A ball robot rolls on its own skin, and this is one half of that skin.
- The closed ball measures 73 mm outside and is parted on a great circle.
- The other half has a flat rim with a recess at its inner edge: 70.66 mm across and 1.65 mm deep.
- Inside, sprung wheels run in all directions, also over the joint. They press with up to 2.6 N each and need a free sphere of at least 68 mm; their reach is set to suit.
- Children must see the drive at work.
- The ball is rinsed under the tap and never opened again.
- It weighs 181 g complete and falls 0.75 m onto hard floors.
- 50,000 a year.

Clear and tough together point to polycarbonate; clear acrylic or polystyrene would crack sooner in a fall. It is injection moulded with an even wall of 2.3 mm, which leaves a free sphere of 68.4 mm. A gate at the pole lets the melt reach the whole rim at once, without a weld line.

As the ball is never opened, the halves are welded by ultrasound. A ridge on the rim, 0.45 mm wide and 0.35 mm high, melts first and seals the joint.

Inside the ridge stands a lip, 1.05 mm thick and 1.6 mm high. It enters the other half's recess with 0.08 mm of play and centres the two. It also continues the inner wall across the joint and ends only 0.05 mm short of the recess's floor, so the wheels cross without a bump. Whether weld and wall survive the falls must be tested.

CAD program (CadQuery, mm):

```python
"""Left shell. Its inner lip centres the other half. The ridge on its rim is the energy director, drawn as moulded."""

import math
import cadquery as cq

BALL_R = 36.5
SHELL_WALL, SHELL_LIP, SHELL_LIP_H, SHELL_LIP_PLAY = 2.3, 1.05, 1.6, 0.08
WELD_RIDGE_W, WELD_RIDGE_H = 0.45, 0.35  # the energy director, which melts away in the weld
INNER_R = BALL_R - SHELL_WALL


def shell_half(step):
    """A hemisphere toward +z. step: the points of its rim, from the inner wall out."""
    diagonal = math.sqrt(0.5)
    return (
        cq.Workplane("XZ")
        .moveTo(0, INNER_R)
        .threePointArc((INNER_R * diagonal, INNER_R * diagonal), (INNER_R, 0))
        .polyline([*step, (BALL_R, 0)], includeCurrent=True)
        .threePointArc((BALL_R * diagonal, BALL_R * diagonal), (0, BALL_R))
        .close()
        .revolve(360, (0, 0, 0), (0, 1, 0))
    )


lip = INNER_R + SHELL_LIP
middle = (lip + SHELL_LIP_PLAY + BALL_R) / 2
ridge = [(middle - WELD_RIDGE_W / 2, 0), (middle, -WELD_RIDGE_H), (middle + WELD_RIDGE_W / 2, 0)]

result = shell_half([(INNER_R, -SHELL_LIP_H), (lip - 0.3, -SHELL_LIP_H), (lip, 0.3 - SHELL_LIP_H), (lip, 0), *ridge])
```
